Backlash in a fine positioner is removed by two nuts sprung apart on a 3 x 0.4 mm stainless leadscrew; this one drives the carriage, taking 10 N of push plus 13.4 N from the spring. Its datum is the carriage face it seats on: M1.6 threads lie there 4.5 mm to either side of the screw axis, a channel 6.2 mm wide opens between them, and the carriage ends 5 mm behind, which must also hide screw heads 1.6 mm high. The pocket floor is 3.2 mm from the axis. In front, the spring has a 4.5 mm bore and a fitted length of 5 mm, shared with the other nut; 600 a year, greased, and nothing may be aligned by hand.

The thread must sit square to the carriage and find its own centre. I mill the nut from CuSn12 bronze, an unlike metal to the stainless screw, and tap it square to the seating face.

- **Body:** 12 x 4.6 x 3 mm. It bridges the channel and bears 2.9 mm on each side. With the screw heads it takes 4.6 of the 5 mm behind the face.
- **Screw holes:** 2 mm for M1.6 screws, so the nut can shift 0.2 mm any way to follow the leadscrew before it is tightened.
- **Spigot:** 4.3 mm across and 2.4 mm long. It centres the spring and stops short of half its fitted length, leaving room for a matching spigot.

The thread runs through body and spigot: 5.4 mm, or 13.5 turns. With about 25 mm² of flank, 23.4 N gives 0.9 MPa, low enough for slow greased sliding.

The part in build123d (millimetres):

```python
"""Fixed nut."""

from build123d import *

SCREW_D = 3
SPIGOT_D = 4.3
SPIGOT_L = 2.4
YOKE_L, YOKE_W, YOKE_H, NUT_PITCH, NUT_CLEAR = 3, 12, 4.6, 9, 2
UP, DOWN = (Align.CENTER, Align.CENTER, Align.MIN), (Align.CENTER, Align.CENTER, Align.MAX)


def nut_half(height, width, length):
    with BuildPart() as nut:
        Box(height, width, length, align=DOWN)
        Cylinder(SPIGOT_D / 2, SPIGOT_L, align=UP)
        Hole(SCREW_D / 2)
    return nut.part


with BuildPart() as nut:
    add(nut_half(YOKE_H, YOKE_W, YOKE_L))
    with GridLocations(0, NUT_PITCH, 1, 2):
        Hole(NUT_CLEAR / 2)

result = nut.part
```
